This cap closes the open centre of a floor scrubber's 290 mm rear wheel against dirt and splashed detergent, and has to come off by hand tool to reach the axle screw. Measured from the wheel's axis and its outer seating face, it holds on a collar of radius 119.5 mm at the face, which swells to 120.75 mm at 3.25 mm depth and falls back to 120.2 mm at 4.2 mm; the groove round the collar is 6 mm deep and reaches radius 124.5 mm. The axle screw's head ends 3 mm below the face, the cap turns with the wheel and carries only knocks, and 600 are needed a year.

The collar already offers an undercut, so the cap can snap on without screws. I mould it in ABS, in an aluminium tool, which suits 600 a year.

The skirt reaches 6 mm down into the groove. Its inner bead has a radius of 120.2 mm and sits under the 120.75 mm swelling. It must stretch by 0.55 mm, or 0.46%, which ABS takes each time the cap is removed. The same small undercut lets the part jump off its core, so the tool needs no slides. The skirt's outer radius is at most 123.2 mm, which leaves 1.3 mm to the groove's wall. A blade goes in there, but on a smooth skirt it would find nothing to lift, because the skirt's end stands on the groove's floor. The cap couldn't be levered off to reach the axle screw. So the skirt's outer side has a recess 12 mm wide, cut in to a radius of 121.9 mm, from the skirt's end up to 1 mm outside the seating face. It gives the blade a ledge 1 mm deep and leaves at least 0.9 mm of wall to keep the dirt out. The skirt's end is 2.2 mm thick elsewhere, so at the recess it stretches by about 1.1% instead of 0.46%, still under the 2% or so at which ABS yields. It is milled in from the skirt's end after moulding, because steel standing there in the tool would keep the skirt from spreading as it jumps off the core. A 4 mm cutter leaves its corners round.

The disc is 2.8 mm thick and the skirt about 2.4 mm, close enough to cool evenly. The disc's inner face lies 4.7 mm outside the seating face and so clears the screw's head by 7.7 mm. Its rim slopes back to the skirt. A slanting groove, 4 mm wide and 1 mm deep, crosses the face. One of its ends points to the recess, which can't be seen from outside, so the blade has only two places to try.

The part in FreeCAD (millimetres):

```python
"""Wheel cap. A flat disc with a slanting groove; the bead in its skirt snaps over the wheel's collar."""

import math
import FreeCAD as App
import Part
from FreeCAD import Vector

CAP_D = 246


def outline(corners):
    """A closed face through corners (u, v) or (u, v, radius)."""
    points, edges, ends = [Vector(c[0], c[1], 0) for c in corners], [], []
    for k, (corner, p) in enumerate(zip(corners, points)):
        r = corner[2] if len(corner) > 2 else 0
        a, b = (points[k - 1] - p).normalize(), (points[(k + 1) % len(points)] - p).normalize()
        half = a.getAngle(b) / 2
        if r:
            middle = p + (a + b).normalize() * (r / math.sin(half) - r)
            ends.append((p + a * (r / math.tan(half)), middle, p + b * (r / math.tan(half))))
        else:
            ends.append((p, None, p))
    for k, (start, middle, end) in enumerate(ends):
        edges.append(Part.LineSegment(ends[k - 1][2], start).toShape())
        if middle is not None:
            edges.append(Part.Arc(start, middle, end).toShape())
    return Part.Face(Part.Wire(edges))


def slot(a, b, r):
    """The outline round two equal circles."""
    way = (b - a).normalize() * r
    left = Vector(-way.y, way.x, 0)
    return Part.Face(Part.Wire([
        Part.LineSegment(a - left, b - left).toShape(),
        Part.Arc(b - left, b + way, b + left).toShape(),
        Part.LineSegment(b + left, a + left).toShape(),
        Part.Arc(a + left, a - way, a - left).toShape(),
    ]))


r = CAP_D / 2
profile = outline([(r - 2, -6), (r + 0.2, -6), (r - 0.2, 3.5, 2), (r - 14, 7.5, 20), (0, 7.5), (0, 4.7), (r - 14, 4.7), (r - 2.5, 1.5), (r - 2.2, -3.2), (r - 2.8, -4.2)])
profile.rotate(Vector(0, 0, 0), Vector(1, 0, 0), 90)
cap = profile.revolve(Vector(0, 0, 0), Vector(0, 0, 1), 360)

groove = slot(Vector(-19, -92, 0), Vector(19, 92, 0), 2)
groove.translate(Vector(0, 0, 7.5))
cap = cap.cut(groove.extrude(Vector(0, 0, -1)))

# The recess whose ledge a blade lifts, in line with the groove; it is milled after moulding
recess = outline([(r - 1.1, -6, 2), (r + 3, -6), (r + 3, 6), (r - 1.1, 6, 2)])
recess.rotate(Vector(0, 0, 0), Vector(0, 0, 1), math.degrees(math.atan2(92, 19)))
recess.translate(Vector(0, 0, 1))
cap = cap.cut(recess.extrude(Vector(0, 0, -8)))

result = cap
Part.show(result)
```
